All of a pool cleaner's water, 40 l/min at 1.6 bar, enters through this piece, from a hose with a G3/4 swivel nut and flat washer to the timer inside; 20,000 a year. Taking the inner end of the seal's bore in the timer's socket as zero, in mm along the axis, the socket is 19 in bore to 11 and 20.2 wide to 24, and a fork 2.4 thick with a 16.5 gap crosses it in slots from 16 to 18.6 to hold the pipe against 45 N. The pipe is pushed in from behind through a 20.6 hole in the hull, whose two bosses for 3.5 screws end at 93, 18 to either side; the hose's washer seals at 119. At 95 a PP-GF30 sweep outlet joins from below, with an 8.9 spigot 5 long and a 15 collar, 14 under the axis. The 2 of the spigot next to the collar are 9.4 across, to melt into the socket, and the collar has a notch 2.2 wide and 1.8 deep on the cleaner's left.

Everything ahead of the hull must pass a 20.6 mm hole, so the largest collar there is 19.9 mm. The tip is 18.6 mm across and seals with a 15.5 x 2 O-ring in a 15.8 mm groove, squeezed by 2 - (19 - 15.8) / 2 = 0.4 mm in the socket.

The fork drops into a second groove, 16.4 mm across, cut into the collar. Its flanks take the 45 N thrust. A flange with two screws fixes the pipe to the hull.

PP-GF30 suits the pressure and can be welded to the sweep outlet, which sits in a 9 mm socket underneath with a key to clock it. The pipe is injection moulded and parts along its axis, through the thread. Two long cores meet halfway, so the bore is 11 mm there and widens to about 12.2 mm at the tip. The sweep outlet draws off its share before that, so at 11 mm the water runs at 7 m/s at most.

CAD program (CadQuery, mm):

```python
"""Inlet pipe. Its axis is y, at z = 0, with z up; the inner end of the seal's bore in the timer's socket is at y = 1. The inlet clip, a fork, lies in the groove of its collar, and ties it to the timer against the water's thrust."""

import math
import cadquery as cq

DRAFT = 1.0
FINE_DRAFT = 0.6  # bores, flange and sweep socket
PLAY, LEAD_IN = 0.2, 0.4
FAR = 400  # reach of a cut that goes through all
CLEAR_D = 3.9
KEY_W, KEY_T, KEY_H = 2, 1.4, 3.5
STERN_Y = 85
VALVE_AT = (-38, -45, 78)
SOCKET_Z = -46
FORK_Z = -62  # front of the slots for the inlet clip
FORK_T = 2.4
FORK_GROOVE_D = 16.4
PLATE = 3
INLET_D, INLET_BORE = 18.6, 11
INLET_COLLAR_D = 19.9
FEED_D = 26.44
FEED_BORE = 19
FEED_THREAD_Y = 108
FEED_END_Y = 120
INLET_FLANGE_Y = 94
INLET_FLANGE_W = 10
INLET_SCREW_X = 18
INLET_GROOVE_D, INLET_GROOVE_W = 15.8, 2.7  # O-ring 15.5 x 2
SWEEP_Y = 96
SWEEP_SOCKET_D, SWEEP_SOCKET_Z = 15, 64
SWEEP_SPIGOT_L = 5
SWEEP_SPIGOT_D = 9


def tan(degrees):
    return math.tan(math.radians(degrees))


def pin(d, start, end, draft=FINE_DRAFT):
    """A round boss or core pin on the sweep branch's axis: d across at start, and narrower toward end by its draft."""
    length = abs(end - start)
    return cq.Workplane(obj=cq.Solid.makeCone(
        d / 2, d / 2 - length * tan(draft), length,
        cq.Vector(0, SWEEP_Y, start), cq.Vector(0, 0, math.copysign(1, end - start))))


def turned(*points):
    """A profile (r, y) turned about y."""
    return cq.Workplane("XY").polyline(points).close().revolve(360, (0, 0, 0), (0, 1, 0))


PIPE_Z = VALVE_AT[2]
INLET_TIP_Y = VALVE_AT[1] - SOCKET_Z + 0.5
INLET_SEAL_Y = INLET_TIP_Y + 6
INLET_PARTING_Y = (INLET_TIP_Y + FEED_END_Y) / 2
FORK_Y = VALVE_AT[1] - FORK_Z
MOUTH_Z = SWEEP_SOCKET_Z - PIPE_Z


def weld_key(collar_d):
    """It stands on a socket's mouth and clocks the fitting before the weld collapses."""
    x = (collar_d - KEY_T) / 2 - 1.5 * PLAY
    profile = cq.Sketch().rect(KEY_W, KEY_T).vertices().fillet(0.3)
    return cq.Workplane("YX", origin=(x, SWEEP_Y, MOUTH_Z)).placeSketch(profile).extrude(KEY_H, taper=DRAFT)


def flash_trap(bore):
    """The chamfer of a socket's mouth: it leads the band in, and then takes up the flash."""
    return pin(bore + 2 * LEAD_IN + PLAY, MOUTH_Z, MOUTH_Z + 1, 45)


def inlet_bores():
    """Two cores that meet in the middle, and the one of the sweep branch."""
    floor_z = MOUTH_Z + SWEEP_SPIGOT_L + 1
    end_r = INLET_BORE / 2 + (FEED_END_Y - INLET_PARTING_Y) * tan(FINE_DRAFT)
    through = turned((0, INLET_TIP_Y), (end_r, INLET_TIP_Y), (INLET_BORE / 2, INLET_PARTING_Y), (end_r, FEED_END_Y), (0, FEED_END_Y))
    mouth = turned((0, FEED_THREAD_Y - 3), (INLET_BORE / 2, FEED_THREAD_Y - 3), (FEED_BORE / 2 - 0.15, FEED_THREAD_Y + 1.5),
        (FEED_BORE / 2, FEED_END_Y), (0, FEED_END_Y))
    sweep = pin(SWEEP_SPIGOT_D, floor_z, MOUTH_Z, -FINE_DRAFT).union(pin(SWEEP_SPIGOT_D - 2.5, floor_z - 1, -2))
    return [through, mouth, sweep]


r, collar_r = INLET_D / 2, INLET_COLLAR_D / 2


def groove(outer_r, d, start, width):
    return (outer_r, start), (d / 2, start), (d / 2, start + width), (outer_r, start + width)


pipe = turned((0, INLET_TIP_Y), (r - 0.8, INLET_TIP_Y), (r, INLET_TIP_Y + 1.5),
    *groove(r, INLET_GROOVE_D, INLET_SEAL_Y - INLET_GROOVE_W / 2, INLET_GROOVE_W), (r, FORK_Y - 3.5), (collar_r, FORK_Y - 2.5),
    *groove(collar_r, FORK_GROOVE_D, FORK_Y, FORK_T + PLAY), (collar_r, FORK_Y + 7), (r - 1, FORK_Y + 11), (r - 1, STERN_Y - 8), (r, STERN_Y - 5),
    (r, FEED_THREAD_Y - 4), (FEED_D / 2, FEED_THREAD_Y), (FEED_D / 2, FEED_END_Y - 1), (FEED_D / 2 - 1, FEED_END_Y), (0, FEED_END_Y))

front, back, lean = INLET_FLANGE_Y, INLET_FLANGE_Y + PLATE, 20 * tan(FINE_DRAFT)
base = cq.Workplane("XZ", origin=(0, back, 0))
side = (
    cq.Workplane("YZ")
    .polyline([(front, 0), (front + lean, -20), (back - lean, -20), (back, 0), (back - lean, 20), (front + lean, 20)])
    .close()
    .extrude(FAR, both=True)
)
flange = (
    base.slot2D(2 * INLET_SCREW_X + INLET_FLANGE_W, INLET_FLANGE_W).extrude(PLATE)
    .union(base.circle(r + 3.5).extrude(PLATE))
    .cut(base.pushPoints([(-INLET_SCREW_X, 0), (INLET_SCREW_X, 0)]).circle(CLEAR_D / 2).extrude(PLATE))
    .intersect(side)
)

pipe = (
    pipe.union(flange)
    .union(pin(SWEEP_SOCKET_D, MOUTH_Z, 0, -FINE_DRAFT))
    .union(weld_key(SWEEP_SOCKET_D))
)
for bore in [*inlet_bores(), flash_trap(SWEEP_SPIGOT_D)]:
    pipe = pipe.cut(bore)

result = pipe
```
